A filming quadcopter carries its camera at the nose, where it takes the knocks and shakes with the rotors. Design the piece that holds, damps and protects it. Datum: aircraft centre at the guard's top face, nose to -y, z up.

- Camera: 8.3 g, 20 mm wide, body 19.5 mm high, lens barrel 19.4 mm across. An M2 thread in each side forms the tilt axis, at y -41.7, z 10.5. Body and lens are centred 2 mm above it. The body reaches 8.7 mm behind the axis, the lens 12.5 mm ahead.
- Tilt by hand from level to at least 25° up, held by friction at 50 g, with a stop at each end.
- Fixing points: two M2 bolts through the guard at (±9.5, -57.4), and an M2 screw at (0, -25.5) on the main plate's top, z 13. That screw must stay tight.
- The battery begins at y -20.
- The shop can't print soft materials. 1,500 a year.

Damping and knocks ask for a soft, tough material, so the hood is TPU. As the shop can't print it, it is moulded, with a slide from the front for the inside.

The shell is 23.4 mm wide. Its cheeks stand 0.3 mm off the camera except at a 6.2 mm pad round each screw, so friction acts at a known place. With 1 MPa on each pad and a friction of 0.5, the two hold about 60 mN·m. The camera at 50 g needs at most 12.

At level the camera rests on the hood's floor. At 30° its barrel meets a rib under the roof.

In front, a 6 mm wide foot takes the two bolts. At the tail the hood is 2.6 mm thick under the screw, with a stepped hole for a flanged metal spacer 2.5 mm long. The spacer carries the screw's pull and nips the soft piece by 0.1 mm. The inside narrows with the tail so that the cheeks keep their wall. Two ears, concave in front, stand on the roof.

CAD program (CadQuery, mm):

```python
"""Camera hood."""

import math
import cadquery as cq

M2_CLEAR = 2.2
M2_PRINTED = 2.4
M2_HEAD_D, M2_HEAD_H = 3.8, 2.0
COLUMN_R, TAIL_Y = 25.5, 47.7
COLUMN_L = 12.0
COLUMN_SEAT = 1.0
COLUMNS = [(COLUMN_R, 0), (-COLUMN_R, 0), (0, -COLUMN_R), (0, COLUMN_R), (0, TAIL_Y)]
BOTTOM_T, PLATE_T, INSIDE_H = 1.5, 2.0, 29.0
BOTTOM_Z = M2_HEAD_H
CRADLE_Z = BOTTOM_Z + BOTTOM_T
PLATE_Z = CRADLE_Z + INSIDE_H
DECK_Z = PLATE_Z + PLATE_T
COLUMN_Z = PLATE_Z - COLUMN_L
LIP_Z = COLUMN_Z + COLUMN_SEAT
HOOD_BOLT_X, HOOD_BOLT_Y = 9.5, -57.4
HOOD_BOLTS = [(-HOOD_BOLT_X, HOOD_BOLT_Y), (HOOD_BOLT_X, HOOD_BOLT_Y)]
PIVOT_Y, PIVOT_Z = -41.7, 32.0
TILT_MOST = 30.0
CAMERA_W, CAMERA_H, CAMERA_CORNER, CAMERA_RISE = 20.0, 19.5, 4.5, 2.0
CAMERA_FRONT = -4.5
CAMERA_BACK = 8.7
BARREL_D = 19.4
HOOD_W, HOOD_WALL, HOOD_ROOF = 23.4, 1.7, 1.2
HOOD_PIVOT = PIVOT_Z - LIP_Z
HOOD_FLOOR = HOOD_PIVOT + CAMERA_RISE - CAMERA_H / 2
HOOD_DECK = DECK_Z - LIP_Z
HOOD_ROWS = [(-57, 27.2, 8), (-51, 27.9, 8), (-45, 27.9, 8), (-39, 26.4, 8), (-33, 23.2, 7), (-27, 17.8, 5), (-21, 13.6, 3)]  # y, roof, shoulder
HOOD_BACK, HOOD_TAIL = -28.8, -21.6
HOOD_MOUTH = [(-48.8, 29), (-46.7, 23.5), (-48.2, 19), (-50.5, 14.5), (-52.8, 11.5), (-55.4, 9.7)]
HOOD_JAW = [(-55.4, 9.7), (-53.6, 6), (-54.2, 2.5)]
HOOD_THROAT = [(-42, 2.8), (-39.8, 6), (-37, 9.8), (-33, 13.6)]
HOOD_PLAN = [(HOOD_W / 2 + 1, -60), (HOOD_W / 2 + 1, -32), (9, -27), (2.2, HOOD_TAIL)]
HOOD_ROOM = [(HOOD_W / 2, -60), (HOOD_W / 2, -33), (8.6, HOOD_BACK)]  # the inside narrows with the tail, so that the cheeks keep their wall
EAR_ROWS = [(13, 8.2, 3, -34.5, -27.5), (18, 7.7, 3.9, -36.5, -27.8), (22, 7.1, 4, -36.8, -28.7), (26, 6.4, 3.1, -35.4, -30.2),
            (28.6, 5.8, 1.6, -34.1, -31.6), (29.8, 5.6, 0.6, -33.4, -32.4)]  # z, x, half width, front, back
HOOD_FOOT_W, HOOD_FOOT_H, HOOD_BROW = 6.0, 2.6, 0.9
CHEEK_SEAT, CHEEK_PLAY, CHEEK_PAD_D = 1.2, 0.3, 6.2  # the camera touches each cheek on a pad round its screw
STOP_W, STOP_L, STOP_AHEAD = 2.4, 10.0, 3.5
MOUNT_T = 2.6  # the hood's thickness under its tail screw
SPACER_D = 3.2
SPACER_FLANGE_D = 4.8


def polar(r, degrees):
    return r * math.cos(math.radians(degrees)), r * math.sin(math.radians(degrees))


def both_sides(half):
    return [*half, *[(-x, y) for x, y in half[::-1]]]


def full_tilt(part):
    return part.rotate((0, 0, 0), (1, 0, 0), -TILT_MOST).translate((0, PIVOT_Y, HOOD_PIVOT))


def hood_section(y, roof, shoulder, depth):
    """The hood across at y; depth runs through its wall, from 0 outside to 1 inside."""
    half = HOOD_W / 2 - depth * ((HOOD_W - CAMERA_W) / 2 - CHEEK_PLAY)
    floor, roof = HOOD_FLOOR - 1.5 * (1 - depth), roof - depth * HOOD_ROOF
    corner, crown = CAMERA_CORNER + (1 - depth) * HOOD_WALL, half - 3.6 + 0.7 * depth
    # the shoulder's arc leaves the cheek upright
    shoulder_r = ((half - crown) ** 2 + shoulder**2) / (2 * (half - crown))
    return (
        cq.Workplane("XZ", origin=(0, y, 0))
        .moveTo(half - corner, floor)
        .radiusArc((half, floor + corner), -corner)
        .lineTo(half, roof - shoulder)
        .radiusArc((crown, roof), -shoulder_r)
        .lineTo(-crown, roof)
        .radiusArc((-half, roof - shoulder), -shoulder_r)
        .lineTo(-half, floor + corner)
        .radiusArc((corner - half, floor), -corner)
        .close()
        .val()
    )


def ear_section(z, x, half, front, back):
    """An ear across at z: hollow in front, with a ridge behind."""
    return (
        cq.Workplane("XY", origin=(0, 0, z))
        .moveTo(x - half, front + 0.3 * half)
        .threePointArc((x, front + 0.35 * half), (x + half, front))
        .spline(
            [
                (x + half, front),
                (x + 0.75 * half, front + 0.6 * (back - front)),
                (x, back),
                (x - 0.75 * half, front + 0.6 * (back - front)),
                (x - half, front + 0.3 * half),
            ]
        )
        .close()
        .val()
    )


ear = cq.Workplane(obj=cq.Solid.makeLoft([ear_section(*row) for row in EAR_ROWS]))

# the camera's underside at full tilt; when it is level, the floor stops it
sweep_room = (
    cq.Workplane("XY", origin=(0, 0, CAMERA_RISE - CAMERA_H / 4))
    .box(CAMERA_W + 2 * CHEEK_PLAY - 0.02, 2 * CAMERA_BACK, CAMERA_H / 2)
    .edges("|Y")
    .fillet(CAMERA_CORNER)
)

# the barrel meets this rib of the roof at full tilt
stop = (
    cq.Workplane("YZ", origin=(0, CAMERA_FRONT - STOP_AHEAD, CAMERA_RISE + BARREL_D / 2))
    .polyline([(0, 0), polar(STOP_L, TILT_MOST), (-STOP_L, STOP_L), (-STOP_L, 0)])
    .close()
    .extrude(STOP_W / 2, both=True)
)

plan = (
    cq.Workplane("XY", origin=(0, 0, -1))
    .polyline(both_sides(HOOD_PLAN))
    .close()
    .extrude(40)
    .edges("|Z and >>Y[-3]")
    .fillet(5)
    .edges("|Z and >Y")
    .fillet(2)
)
profile = (
    cq.Workplane("YZ")
    .spline(HOOD_MOUTH)
    .threePointArc(HOOD_JAW[1], HOOD_JAW[2])
    .lineTo(HOOD_JAW[-1][0], 0.5)
    .lineTo(-48, 0.5)
    .lineTo(*HOOD_THROAT[0])
    .spline(HOOD_THROAT)
    .lineTo(-30.5, HOOD_DECK)
    .lineTo(-20, HOOD_DECK)
    .lineTo(-20, 32)
    .lineTo(HOOD_MOUTH[0][0], 32)
    .close()
    .extrude(HOOD_W, both=True)
)
room = (
    cq.Workplane(obj=cq.Solid.makeLoft([hood_section(*row, 1) for row in HOOD_ROWS]))
    .intersect(cq.Workplane("XY", origin=(0, 0, -1)).polyline(both_sides(HOOD_ROOM)).close().extrude(40))
    .cut(full_tilt(stop))
)
hood = (
    cq.Workplane(obj=cq.Solid.makeLoft([hood_section(*row, 0) for row in HOOD_ROWS]))
    .intersect(plan)
    .union(ear)
    .union(ear.mirror("YZ"))
    .intersect(profile)
    .cut(room)
    .cut(full_tilt(sweep_room))
)

pad = cq.Workplane(
    obj=cq.Solid.makeCone(
        CHEEK_PAD_D / 2,
        CHEEK_PAD_D / 2 + 4 * CHEEK_PLAY,
        2 * CHEEK_PLAY,
        cq.Vector(CAMERA_W / 2, PIVOT_Y, HOOD_PIVOT),
        cq.Vector(1, 0, 0),
    )
)
hood = hood.union(pad).union(pad.mirror("YZ"))

# foot with an arched brow between its two bolts
foot = (
    cq.Workplane("XY", origin=(0, HOOD_BOLT_Y, 0))
    .slot2D(2 * HOOD_BOLT_X + HOOD_FOOT_W, HOOD_FOOT_W)
    .extrude(HOOD_FOOT_H)
)
web = (
    cq.Workplane("XZ", origin=(0, HOOD_JAW[-1][0] + 1, 0))
    .polyline(both_sides([(6, 0), (9.5, HOOD_FLOOR - 0.1)]))
    .close()
    .extrude(2.5)
)
brow = (
    cq.Workplane("XZ", origin=(0, HOOD_BOLT_Y + 1.5, 0))
    .moveTo(-7, HOOD_FOOT_H)
    .threePointArc((0, HOOD_FOOT_H + HOOD_BROW), (7, HOOD_FOOT_H))
    .close()
    .extrude(1.5 + HOOD_FOOT_W / 2)
)
bolt_holes = cq.Workplane("XY").pushPoints(HOOD_BOLTS).circle(M2_PRINTED / 2).extrude(HOOD_FOOT_H)
hood = hood.union(foot).union(web).union(brow).cut(bolt_holes)

hood = (
    hood.copyWorkplane(cq.Workplane("XY", origin=(*COLUMNS[2], HOOD_DECK + MOUNT_T + 6)))
    .pushPoints([(0, 0)])
    .cboreHole(SPACER_D, SPACER_FLANGE_D + 0.4, 6)
)
for side, s in (("ZY", -1), ("YZ", 1)):
    hood = (
        hood.copyWorkplane(cq.Workplane(side, origin=(s * HOOD_W / 2, PIVOT_Y, HOOD_PIVOT)))
        .pushPoints([(0, 0)])
        .cboreHole(M2_CLEAR, M2_HEAD_D + 0.6, HOOD_WALL - CHEEK_SEAT, HOOD_WALL + 1)
    )

result = hood
```
